A small gearmotor has to be held down on a robot's acrylic deck, two to a robot and 400 a year. Take the deck's top and the middle of four 3.3 mm holes, at x ±12 and y ±14.7 mm, as datum, with x towards the wheel. The can is 15.5 mm across with flats 12 mm apart, lies on one flat along x, and runs from x −9.1 to 16.4. Its end cap and solder tags reach x −12.9. On its upper flat, centred at x 3.65, lies a foam pad 22 × 9 × 1.5 mm that must be squeezed to 1 mm and then pushes up with 40 N. Hexagon standoffs, 4.7 mm across flats, stand at x −3.1, y 25 and −20; at the other motor they are at y −25 and 20. The motor reacts with up to 35 N·mm, and the acrylic must not be bent by the screws.

The screws may not load the can, so the feet stand flat on the deck and the roof stays 0.3 mm clear. Only the pad presses. Its pocket is cut up to 13 mm above the deck, which leaves it 1 mm.

The saddle is 27 mm long with 2 mm sides. Two ribs, 15.6 mm apart, centre the can with 0.05 mm a side, and a chamfered mouth leads it in. The base is notched at its inner end for the solder tags.

The feet reach y ±17.7, but a standoff's flat stands at 17.65, so the base narrows to ±12.5 between them.

It is printed in PETG, standing on its outer end. The pad then bends the saddle along the layers and not across them. The feet's flanks run at 45° and the pocket's inner end slopes, so nothing needs support.

The model, in build123d:

```python
"""Motor clamp."""

from build123d import *

M3_CLEAR = 3.3
MOTOR_X = 45  # the gearbox's back stops against the deck's edge
CAN_D = 15.5
CAN_FLATS = 12
CAN_L = 25.5
CLAMP_X, CLAMP_PITCH_X, CLAMP_PITCH_Y = 28.6, 24, 29.4
CLAMP_L, SADDLE_L, SADDLE_R, SADDLE_H = 32.4, 27, 10, 14.6
CLAMP_EDGE = 0.4
SEAT_D, ROOF_PLAY = 16, 0.3  # 16 mm motor seat; the feet stand flat on the deck and the roof stays clear of the can
RIB_R, RIB_PLAY = 0.8, 0.05  # a rib along each side of the seat centres the can
PAD_L = 22
PAD_W = 9
PAD_T = 1.5
PAD_SQUEEZE = 0.5
PAD_PLAY = 0.2
PAD_X, PAD_Z = MOTOR_X - CAN_L / 2 - CLAMP_X, CAN_FLATS - PAD_SQUEEZE
FOOT_H, FOOT_Y, FOOT_W, FOOT_CORNER, WAIST_Y = 4.5, 17.7, 7.2, 2, 12.5
CHEVRON_TIPS, CHEVRON_L, CHEVRON_W, CHEVRON_STROKE, CHEVRON_DEPTH = (13.3, -0.7), 7.4, 7.6, 1.3, 0.5
PITCH = 2.54


def row(count, pitch):
    """Evenly spaced places about zero."""
    return [(k - (count - 1) / 2) * pitch for k in range(count)]


def grid(at, columns, rows, pitch_x=PITCH, pitch_y=PITCH):
    return [(at[0] + x, at[1] + y) for y in row(rows, pitch_y) for x in row(columns, pitch_x)]


def outline(points):
    """A face through the points, whichever way they run."""
    area = sum(a[0] * b[1] - b[0] * a[1] for a, b in zip(points, points[1:] + points[:1]))
    return Face(Wire.make_polygon(points if area > 0 else points[::-1]))


end, axis = CLAMP_L / 2, CAN_FLATS / 2
flank = FOOT_Y - WAIST_Y  # at 45 degrees, so that the clamp prints standing on its outer end
foot = [(end, FOOT_Y - FOOT_CORNER), (end - FOOT_CORNER, FOOT_Y), (end - FOOT_W, FOOT_Y), (end - FOOT_W - flank, WAIST_Y)]
side = foot + [(-x, y) for x, y in reversed(foot)]
with BuildPart() as clamp:
    with BuildSketch():
        add(outline(side + [(x, -y) for x, y in reversed(side)]))
        with Locations((-end, 0)):  # room for the motor's tags
            Rectangle(2 * (CLAMP_L - SADDLE_L), 2 * SADDLE_R, mode=Mode.SUBTRACT)
    extrude(amount=FOOT_H)
    chamfer(clamp.edges().group_by(Axis.Z)[-1].filter_by(lambda e: abs(e.center().Y) > SADDLE_R + 1), CLAMP_EDGE)
    with BuildPart():  # saddle
        with BuildSketch(Plane.YZ.offset(end)):
            with Locations((0, axis)):
                Circle(SADDLE_R)
                Rectangle(2 * SADDLE_R, axis, align=(Align.CENTER, Align.MAX))
            Rectangle(2 * SADDLE_R, SADDLE_H, align=(Align.CENTER, Align.MIN), mode=Mode.INTERSECT)
        saddle = extrude(amount=-SADDLE_L)
        chamfer(saddle.edges().filter_by(Plane.YZ).filter_by(lambda e: e.center().Z > 1), CLAMP_EDGE)
    with BuildSketch(Plane.YZ):  # seat of the can
        with Locations((0, axis)):
            Circle(SEAT_D / 2)
            Rectangle(SEAT_D, axis, align=(Align.CENTER, Align.MAX))
        Rectangle(SEAT_D, CAN_FLATS + ROOF_PLAY, align=(Align.CENTER, Align.MIN), mode=Mode.INTERSECT)
        with Locations(*grid((0, axis), 2, 1, CAN_D + 2 * (RIB_PLAY + RIB_R))):
            Circle(RIB_R, mode=Mode.SUBTRACT)
    extrude(amount=end, both=True, mode=Mode.SUBTRACT)
    mouth = clamp.edges().filter_by(Axis.X).group_by(Axis.Z)[0].filter_by(lambda e: abs(e.center().Y) < SADDLE_R - 1)
    chamfer(mouth, 0.5)  # lead-in over the can
    with BuildSketch(Plane.XZ):  # pocket of the pad; its inner end slopes, so that it prints without support
        inner, outer = (PAD_X + x for x in row(2, PAD_L + 2 * PAD_PLAY))
        add(outline([(outer, PAD_Z), (outer, PAD_Z + PAD_T), (inner, PAD_Z + PAD_T), (inner - PAD_T, PAD_Z)]))
    extrude(amount=PAD_W / 2 + PAD_PLAY, both=True, mode=Mode.SUBTRACT)
    with BuildSketch(Plane.XY.offset(SADDLE_H)):
        half, notch = CHEVRON_W / 2, CHEVRON_STROKE * CHEVRON_L / (CHEVRON_W / 2)
        with Locations(*[(tip, 0) for tip in CHEVRON_TIPS]):
            add(outline([(0, 0), (-CHEVRON_L, half), (-CHEVRON_L, half - CHEVRON_STROKE), (-notch, 0), (-CHEVRON_L, CHEVRON_STROKE - half), (-CHEVRON_L, -half)]))
    extrude(amount=-CHEVRON_DEPTH, mode=Mode.SUBTRACT)
    with GridLocations(CLAMP_PITCH_X, CLAMP_PITCH_Y, 2, 2):
        Hole(M3_CLEAR / 2)

result = clamp.part
```
